Please house the control board of a mobile robot. The hull around it is closed, but condensation and dust get in, the air can reach 57 °C, and the ground shakes everything.

Datum: the board's centre in plan. The board is 104 mm in x and 84 mm in y, 1.6 mm thick, with M3 screws on a 94 x 24 mm pattern. Plugs enter from both 84 mm-apart edges at x = -39, -13, 13 and 39. Seven leads need M12 cable glands opposite their plugs. The eighth place, at x = 39 on the near edge, is the radio's, with a 1/4 inch SMA socket.

Below are four rubber mounts, tapped M4, on an 80 x 110 mm pattern. On top goes a flat lid over 3 mm foam that seals at 2 mm.

Available room is 135 x 170 x 60 mm, plus space for glands at both ends. We make 200 a year, with almost no money for tooling.

Two hundred boxes a year won't pay for a mould, so this one is printed, in ASA, which keeps its stiffness at 57 °C. It prints on its floor, open side up.

The box is 120 x 150 x 40 mm with 3 mm walls. Its length leaves 30 mm between each edge of the board and the wall, for plugs and gland nuts. Seven 12.2 mm holes and one of 6.6 mm lie opposite the board's places, 17 mm up, about level with its sockets.

Four pillars hold the board 8 mm above the floor. Small props stand near its edges, where pushing in a plug would bend it. In the corners, posts rise 2 mm above the rim: the lid stops on them, so the foam is always squeezed from 3 to 2 mm however hard the screws are turned. Pillars and posts have 4 mm holes for brass M3 inserts, because threads in plastic wear out. The floor has four 4.5 mm holes for the rubber mounts' screws.

The model, in CadQuery:

```python
"""Electronics box."""

import cadquery as cq

GLAND_HOLE = 12.2
CLEARANCE = {3: 3.4, 4: 4.5, 5: 5.5, 6: 6.6, 8: 9, 10: 11, 12: 13.5}
SMA_HOLE = 6.6
BOX = (120, 150, 40)
BOX_WALL = 3
BUFFERS = (80, 110)
LID_SCREWS = (105, 135)
BOX_GASKET_GAP = 2
SPOT_FACE = 0.5
GLAND_XS = (-39, -13, 13, 39)
GLAND_Z = 17
BOARD, BOARD_SCREWS, BOARD_Z = (104, 84, 1.6), (94, 24), 11
INSERT_HOLE, INSERT_L = 4, 4
PAN_HEAD = {2.9: (5.5, 2.4), 3: (5.6, 2.4), 3.5: (6.6, 2.9), 4: (8, 3.1), 4.8: (9.1, 4), 5.5: (10.4, 4.5)}


def pegs(size, d, z, height):
    return cq.Workplane("XY", origin=(0, 0, z)).rarray(*size, 2, 2).circle(d / 2).extrude(height)


def wall_holes(y, xs, d, depth):
    return cq.Workplane("XZ", origin=(0, y, GLAND_Z)).pushPoints([(x, 0) for x in xs]).circle(d / 2).extrude(depth)


w, l, h = BOX
cavity = (
    cq.Workplane("XY", origin=(0, 0, BOX_WALL))
    .rect(w - 2 * BOX_WALL, l - 2 * BOX_WALL)
    .extrude(h)
    .edges("|Z")
    .fillet(2)
)
box = cq.Workplane("XY").rect(w, l).extrude(h).edges("|Z").fillet(2 + BOX_WALL).cut(cavity)

# posts that stop the lid on its gasket
box = box.union(cq.Workplane("XY").rarray(*LID_SCREWS, 2, 2).rect(10, 10).extrude(h))
box = box.union(pegs(LID_SCREWS, 8.5, 0, h + BOX_GASKET_GAP))

box = box.union(pegs(BOARD_SCREWS, 9, 0, BOARD_Z))

# props under the board's edges, between its sockets
box = box.union(
    cq.Workplane("XY").rarray(GLAND_XS[2] + GLAND_XS[3], BOARD[1] - 4, 2, 2).rect(4, 4).extrude(BOARD_Z)
)

box = box.cut(pegs(LID_SCREWS, INSERT_HOLE, h + BOX_GASKET_GAP, -(INSERT_L + 3)))
box = box.cut(pegs(BOARD_SCREWS, INSERT_HOLE, BOARD_Z, -(INSERT_L + 3)))

box = box.cut(pegs(BUFFERS, CLEARANCE[4], 0, BOX_WALL))
box = box.cut(pegs(BUFFERS, PAN_HEAD[4][0] + 1, BOX_WALL, -SPOT_FACE))

box = box.cut(wall_holes(-l / 2, GLAND_XS[:3], GLAND_HOLE, -BOX_WALL))  # near wall
box = box.cut(wall_holes(l / 2, GLAND_XS, GLAND_HOLE, BOX_WALL))  # far wall
box = box.cut(wall_holes(-l / 2, GLAND_XS[3:], SMA_HOLE, -BOX_WALL))

result = box
```
